Enclose the rear half of a low vehicle. 200 a year, with little money for tools.

Datum: vehicle centre, x aft, floor z = 0. The front half's cover meets yours at x = 0.
- Hem at z = 58: 708 mm wide, corners R125, end R800 reaching x = 530. A rail's lip stands behind it up to z = 66.
- Three posts at (88, ±260) and (440, 0): shoulder at z = 259, then a spigot 10 mm across up to z = 262.
- Needs openings for: wheel covers, 222 mm across, at x = 0, z = 90; lamps 112 × 16 mm at y = ±275, z = 81; four 22 mm controls at y = ±180 and ±220, z = 145; a charging block 100 × 40 mm at y = 0, z = 100, whose face ends at x = 522.
- A skirt rises through the top: radius 212 about the centre, then straight from (85, -194) to (-73, -263). No finger may pass beside it.
- A load plate lies above, underside z = 280. The cover must come off with the plate in place.

Removal under the load plate shapes this cover. Its top is at z = 262. Lifted 10 mm, the hem clears the rail's lip by 2 mm and the top stays 8 mm under the plate. It then draws off aft. That works because the wheel arches and the skirt's opening are both open towards the front edge, at x = 3, and the charging block ends just inside the wall.

At 200 a year I vacuum-form it from ABS over one mould and rout the openings. The walls lean 2° so that it leaves the mould, and the shoulder is R16, since the sheet thins at tight corners. The wall is 3 mm.

The skirt's opening leaves a 6 mm gap, too narrow for a finger. The arches are R113, 2 mm outside the wheel covers. Lamp and charging openings have 0.5 to 2 mm to spare all round, and the controls get 22.5 mm holes.

At the posts, 12 mm holes pass the spigots. The screws clamp on metal, with a wide washer over the plastic.

The part in CadQuery (millimetres):

```python
"""Rear cover."""

import math
import cadquery as cq

HALF_L, HALF_W, NOSE_R, CORNER_R = 530, 354, 800, 125  # outline at the hem
HEM_Z, TOP_Z = 58, 262
DRAFT, WALL, SHOULDER_R, SEAM = 2, 3, 16, 6
ARCH_R = 113  # clear of the wheel cover, so that the body covers come off past it
SKIRT_R = 210
SKIRT_EAR_R = 56
SKIRT_T = 2
HATCH_GAP = 6
STOP_HOLE = 22.5
REAR_BUTTON_YS, REAR_BUTTON_Z = (180, -180, -220, 220), 145  # main switch, stop, brake release, charging socket
LIGHT_Y, LIGHT_Z, LIGHT_W, LIGHT_H, LIGHT_R = 275, 81, 112, 16, 4  # the lens, seen from the front
AXLE_Z = 90
LEAN = math.tan(math.radians(DRAFT))
MODULE = 3
RING_TEETH = 132
PINION_TEETH = 22
PINION_ANGLE = 360 * 90 / RING_TEETH  # at the ring's 90th tooth
CLAMP_X = 440
CHARGE_Z = 100
CHARGE_WINDOW = (104, 44)
COVER_HOLE = 12
COVER_SCREWS = [(88, -260), (88, 260), (CLAMP_X, 0)]
SIDES = (-1, 1)


def polar(r, angle, centre=(0, 0)):
    return centre[0] + r * math.cos(math.radians(angle)), centre[1] + r * math.sin(math.radians(angle))


PINION_AT = polar(MODULE * (RING_TEETH + PINION_TEETH) / 2, PINION_ANGLE)
SKIRT_SPREAD = math.degrees(math.acos((SKIRT_R - SKIRT_EAR_R) / math.hypot(*PINION_AT)))  # from the pinion to where the skirt's straights touch its arcs


def corner():
    """The centre of a corner's arc, and the angle at which the end's arc runs into it."""
    turn = math.asin((HALF_W - CORNER_R) / (NOSE_R - CORNER_R))
    return HALF_L - NOSE_R + (NOSE_R - CORNER_R) * math.cos(turn), HALF_W - CORNER_R, math.degrees(turn)


def plan(inset, z):
    """Straight sides, bowed ends and round corners, seen from above."""
    cx, cy, turn = corner()
    r = CORNER_R - inset
    bx, by = polar(r, turn, (cx, cy))
    mx, my = polar(r, (turn + 90) / 2, (cx, cy))
    return (
        cq.Workplane("XY", origin=(0, 0, z))
        .moveTo(cx, -cy - r)
        .threePointArc((mx, -my), (bx, -by))
        .threePointArc((HALF_L - inset, 0), (bx, by))
        .threePointArc((mx, my), (cx, cy + r))
        .lineTo(-cx, cy + r)
        .threePointArc((-mx, my), (-bx, by))
        .threePointArc((inset - HALF_L, 0), (-bx, -by))
        .threePointArc((-mx, -my), (-cx, -cy - r))
        .close()
    )


def hull(inset, foot=HEM_Z):
    """The body, so far under the outer skin, from the height foot up."""
    return (
        plan(inset + (foot - HEM_Z) * LEAN, foot)
        .extrude(TOP_Z - inset - foot, taper=DRAFT)
        .faces(">Z")
        .edges()
        .fillet(SHOULDER_R - inset)
    )


def on_end(y, z):
    """A place on the outer skin of the rear face; its z points out of the body."""
    r = NOSE_R - (z - HEM_Z) * LEAN
    x = math.sqrt(r * r - y * y)
    return cq.Plane(origin=(HALF_L - NOSE_R + x, y, z), xDir=(-y, x, 0), normal=(x / r, y / r, LEAN))


def round_turntable(by, z):
    """An outline round the slewing ring and its pinion, so far outside the skirt's inner face."""
    big = [polar(SKIRT_R + by, PINION_ANGLE + a) for a in (SKIRT_SPREAD, 180, -SKIRT_SPREAD)]
    small = [polar(SKIRT_EAR_R + by, PINION_ANGLE + a, PINION_AT) for a in (-SKIRT_SPREAD, 0, SKIRT_SPREAD)]
    return (
        cq.Workplane("XY", origin=(0, 0, z))
        .moveTo(*big[0])
        .threePointArc(big[1], big[2])
        .lineTo(*small[0])
        .threePointArc(small[1], small[2])
        .close()
    )


# The opening for a wheel cover
arch = (
    cq.Workplane("XZ")
    .moveTo(-ARCH_R, 0)
    .lineTo(-ARCH_R, AXLE_Z)
    .threePointArc((0, AXLE_Z + ARCH_R), (ARCH_R, AXLE_Z))
    .lineTo(ARCH_R, 0)
    .close()
    .extrude(HALF_W + 10, both=True)
)

rear_half = (
    cq.Workplane("YZ", origin=(SEAM / 2, 0, 0))
    .rect(2 * HALF_W + 100, 2 * TOP_Z + 100)
    .extrude(HALF_L + 10)
)

lights = (
    cq.Workplane("YZ")
    .pushPoints([(side * LIGHT_Y, LIGHT_Z) for side in SIDES])
    .rect(LIGHT_W + 1, LIGHT_H + 1)
    .extrude(HALF_L)
    .edges("|X")
    .fillet(LIGHT_R + 0.5)
)

screw_holes = (
    cq.Workplane("XY", origin=(0, 0, TOP_Z))
    .pushPoints(COVER_SCREWS)
    .circle(COVER_HOLE / 2)
    .extrude(10, both=True)
)

charge_window = (
    cq.Workplane("YZ", origin=(HALF_L, 0, CHARGE_Z))
    .rect(*CHARGE_WINDOW)
    .extrude(12, both=True)
    .edges("|X")
    .fillet(7)
)

cover = (
    hull(0)
    .cut(hull(WALL, HEM_Z - 10))
    .cut(arch)
    .intersect(rear_half)
    .cut(round_turntable(SKIRT_T + HATCH_GAP, TOP_Z - 10).extrude(20))
    .cut(lights)
)
for y in REAR_BUTTON_YS:
    cover = cover.cut(cq.Workplane(on_end(y, REAR_BUTTON_Z)).circle(STOP_HOLE / 2).extrude(10, both=True))

result = cover.cut(screw_holes).cut(charge_window)
```
